A formed ABS skirt, about 3 kg with its parts, hangs round a robot's front end and needs a stiffener that fixes it under the steel deck. Origin at the robot's centre, x rearward, z from the floor. The deck's underside is at z = 300. There the skirt's inside is a superellipse from x = -817 to 827, 417 mm to each side, with exponents 5.7 at the nose and 2.6 across; this skirt section ends at x = -430.

M6 screws go up into posts at (-612, ±282) and (-694, -205). Keep clear of the frame rails (outer faces y = ±315, from x = -580 back), 30 mm cable nuts at (-640, -215) and (-640, -250), and M4 screw tips at (-673, 325), (-607, 325), (-701, 220) and (-694, -180). 50 a year.

The skirt must be held to its curve all round, while the middle stays free for frame and cables. That makes a flat U, routed from 8 mm ABS sheet; it bonds well to a skirt of the same plastic and needs no tool.

The outer edge follows the skirt's inside with 0.15 mm for glue. The legs stop 3 mm short of the section's end. Inside, they pass the rails by 3 mm. Between the rails and the nose the inner edge steps in to y = ±268, which gives the outer posts an ear with 14 mm of plastic beside the screw's axis, and still clears the nearest cable nut by about 3 mm.

The post holes are 10.2 mm, for steel sleeves that take the screws' clamping force, since ABS would creep under it. Four more holes of that size clear the screw tips, so that the rib can lie flat against the deck. The one at (-694, -180) notches the inner edge by 3.5 mm. That edge runs 1.6 mm from the screw's axis, so without the notch 0.4 mm of the rib would lie under the 4 mm thread. The screws end level with the deck's underside, but one that stands out by a few tenths would then press on the rib. Between the notch and the nearest post hole 14.8 mm of plastic remain.

The part in CadQuery (millimetres):

```python
"""Front skirt rib."""

import math
import cadquery as cq

COVER_WALL = 4
SKIRT_SEAM_X = -430
SKIRT_CONTOURS = [
    (100, -700, 768, 340, 5.3, 8, 2.7), (130, -736, 796, 372, 5.4, 8, 2.7), (170, -775, 816, 397, 5.5, 8, 2.7), (220, -804, 826, 412, 5.6, 7.8, 2.65),
    (280, -820, 831, 420, 5.7, 7.5, 2.6), (322, -824, 832, 422, 5.7, 7.5, 2.6), (332, -821, 829, 419, 5.7, 7.5, 2.6), (339, -815, 823, 413, 5.7, 7.5, 2.6),
    (350, -812, 820, 410, 5.7, 7.5, 2.6), (395, -811, 819, 409, 5.7, 7.5, 2.6)]
RIB_T = 8
RIB_CORNER = 8
RIB_GLUE = 0.15
RIB_Y = 318  # the legs' inner edges pass the frame rails
FRONT_RIB_EARS = ((680, 192), (680, 268), (596, 268), (596, RIB_Y))
LIMITER_D = 10
FRONT_POSTS = [(-612, -282), (-612, 282), (-694, -205)]
FRAME_TOP = 300
SKIRT_RIB_Z = FRAME_TOP - RIB_T
LIDAR_HOLES = 66
LIDAR_SPOT = (-640, 325)
EAR = 12
UNITS = {  # size and spot
    "Earth bar": ((80, 24), (-655, 225)),
    "Charge converter": ((286, 84), (-545, -145)),  # the second converter's tip notches the inner edge
}
FAR = 1300


def polar(radius, angle):
    return radius * math.cos(math.radians(angle)), radius * math.sin(math.radians(angle))


def circle_of(diameter, count=12, start=0):
    return [polar(diameter / 2, start + 360 * k / count) for k in range(count)]


def eased(rows, count):
    """Outlines at close steps, on curves that pass through the given ones and never overshoot them."""
    steps = [math.dist(a[:4], b[:4]) ** 0.5 for a, b in zip(rows, rows[1:])]
    rates = [[(v - u) / h for u, v in zip(a, b)] for a, b, h in zip(rows, rows[1:], steps)]
    slopes = [rates[0], *([2 * p * q / (p + q) if p * q > 0 else 0 for p, q in zip(a, b)] for a, b in zip(rates, rates[1:])), rates[-1]]
    out = []
    for i in range(count):
        s, k = i * sum(steps) / (count - 1), 0
        while k < len(steps) - 1 and s > steps[k]:
            s, k = s - steps[k], k + 1
        t, h = s / steps[k], steps[k]
        out.append([(1 + 2 * t) * (1 - t) ** 2 * a + t * (1 - t) ** 2 * h * p + t * t * (3 - 2 * t) * b + t * t * (t - 1) * h * q
                    for a, b, p, q in zip(rows[k], rows[k + 1], slopes[k], slopes[k + 1])])
    return out


def contour(row, count=48):
    """Points round one level outline: a superellipse."""
    z, front, rear, half, nose, tail, flank = row
    points = []
    for c, s in circle_of(2, count, 180 / count):
        low, high = 0.9, 1.5
        for _ in range(40):
            r = (low + high) / 2
            low, high = (r, high) if abs(r * c) ** (tail if c > 0 else nose) + abs(r * s) ** flank < 1 else (low, r)
        points.append(cq.Vector((front + rear + (rear - front) * r * c) / 2, half * r * s, z))
    return points


def skin(grid, wall):
    """The solid through these outlines; with a wall, the room inside it."""
    count = len(grid)
    wires = []
    for i, level in enumerate(grid):
        below, above = grid[max(i - 1, 0)], grid[min(i + 1, count - 1)]
        points = [p - (level[(k + 1) % len(level)] - level[k - 1]).cross(above[k] - below[k]).normalized() * wall for k, p in enumerate(level)]
        if i in (0, count - 1):
            points = [cq.Vector(p.x, p.y, points[0].z) for p in points]
        spline = cq.Edge.makeSpline(points, periodic=True, parameters=list(range(len(points) + 1)))
        wires.append(cq.Wire.assembleEdges([spline]))
    return cq.Solid.makeLoft(wires)


def unit_hole(size, spot):
    """The first screw hole in a boxed unit's flanges."""
    return spot[0] - (size[0] + EAR) / 2, spot[1] - (size[1] - 14) / 2


# the skirt is narrowest at the rib's underside
room = skin([contour(row) for row in eased(SKIRT_CONTOURS, 26)], COVER_WALL)
narrowest = cq.Face.makePlane(2 * FAR, 2 * FAR, (0, 0, SKIRT_RIB_Z), (0, 0, 1)).intersect(room)
quarter = cq.Solid.makeBox(FAR + SKIRT_SEAM_X - 3, FAR, FAR, cq.Vector(-FAR, -FAR, 0))
edge = max((e for e in narrowest.intersect(quarter).Edges() if e.geomType() != "LINE"), key=lambda e: e.Length())

half = []
for k in range(49):
    p, t = edge.positionAt(k / 48), edge.tangentAt(k / 48)
    glue = math.copysign(RIB_GLUE, t.y * p.x - t.x * p.y)
    half.append((p.x - t.y * glue, p.y + t.x * glue))
half.sort(key=lambda p: p[1] - p[0])
points = [*half[:-1], (half[-1][0], 0), *((x, -y) for x, y in half[-2::-1])]

inner = ((781, 120), *FRONT_RIB_EARS)
opening = [(points[-1][0], RIB_Y), *((-x, y) for x, y in inner[::-1])]
corners = [*opening, *((x, -y) for x, y in opening[::-1])]

outline = cq.Workplane("XY", origin=(0, 0, SKIRT_RIB_Z)).moveTo(*points[0])
for k in range(0, len(points) - 1, 2):
    outline = outline.threePointArc(points[k + 1], points[k + 2])
for corner in corners:
    outline = outline.lineTo(*corner)

plate = (
    outline.close()
    .extrude(RIB_T)
    .edges("|Z")
    .filter(lambda e: any(math.dist((e.Center().x, e.Center().y), c) < 1 for c in corners))
    .fillet(RIB_CORNER)
)

# for the steel sleeves at the posts, and for the tips of the lidar's, the earth bar's and the charge converter's screws in the deck above
lidar_screws = [(LIDAR_SPOT[0] + side * LIDAR_HOLES / 2, LIDAR_SPOT[1]) for side in (-1, 1)]
rib_holes = FRONT_POSTS + lidar_screws + [unit_hole(size, spot) for size, spot in UNITS.values()]
drills = (
    cq.Workplane("XY", origin=(0, 0, SKIRT_RIB_Z - 1))
    .pushPoints(rib_holes)
    .circle((LIMITER_D + 0.2) / 2)
    .extrude(RIB_T + 2)
)

result = plate.cut(drills)
```
